A drone's camera unit hangs on rubber so that rotor vibration doesn't blur the pictures. This plate is the hanging half of that mount, 200 a year. Positions are in mm from its centre.

- The camera unit, 0.3 kg, is screwed on from above with four 2.2 mm tapping screws at (±16, ±16). Its top is 43.5 square.
- Four rubber balls hold the plate at (±41, ±28). Their necks are 6 in diameter and 1.5 high.
- If a ball tears, the unit must not fall. Four posts of 4.2 diameter come down at (±28, ±25), with 9 mm washers below the plate. In flight the plate moves about 1 sideways and must not touch them.
- The camera's lead and its plug pass through a 14 mm hole in the middle.
- It works outdoors, and should be light.

The rubber necks fix the thickness at 1.5 mm. Everything is flat, so the plate is laser-cut from 6061-T6, tumbled so that no edge cuts the rubber, and anodised.

The outline is 104 x 78 mm, which puts 11 mm of metal round the centre of each rubber ball. Between the ears the sides are cut in to a 46 mm waist. That removes metal that carries nothing and still covers the camera unit's 43.5 mm top.

The posts pass through 7.2 mm holes. That leaves 1.5 mm all round, more than the plate moves in flight, yet the 9 mm washers can't pull through. If the rubber fails, the plate drops onto them.

The four camera screws have 2.4 mm holes. The middle hole is 14 mm for the plug; a slit grommet then closes it round the lead.

The model, in build123d:

```python
"""Lower damper plate."""

from build123d import *

CLEAR = {2: 2.4, 2.5: 2.9, 3: 3.4, 4: 4.5}  # clearance holes
DAMPER_X = 41
DAMPER_Y = 28
DAMPER_HOLE = 6
DAMPER_EAR = 11
MOUNT_X = 28
PLATE_T = 1.5
CATCH_Y = 25
CATCH_HOLE = 7.2
LEAD_HOLE = 14
PAN_SCREW = 16


def corners(x, y):
    return [(-x, -y), (x, -y), (x, y), (-x, y)]


CATCHES = corners(MOUNT_X, CATCH_Y)


def damper_plate(window):
    """Four ears for the dampers on a waisted plate."""
    with BuildSketch() as plate:
        RectangleRounded(2 * (DAMPER_X + DAMPER_EAR), 2 * (DAMPER_Y + DAMPER_EAR), DAMPER_EAR)
        with GridLocations(2 * (DAMPER_X + DAMPER_EAR), 0, 2, 1):
            RectangleRounded(window, 2 * (DAMPER_Y - DAMPER_EAR), 6, mode=Mode.SUBTRACT)
        with Locations(*corners(DAMPER_X, DAMPER_Y)):
            Circle(DAMPER_HOLE / 2, mode=Mode.SUBTRACT)
    return plate.sketch


with BuildPart() as plate:
    with BuildSketch():
        add(damper_plate(58))
        Circle(LEAD_HOLE / 2, mode=Mode.SUBTRACT)
        with Locations(*corners(PAN_SCREW, PAN_SCREW)):
            Circle(CLEAR[2] / 2, mode=Mode.SUBTRACT)
        with Locations(*CATCHES):
            Circle(CATCH_HOLE / 2, mode=Mode.SUBTRACT)
    extrude(amount=PLATE_T)

result = plate.part
```
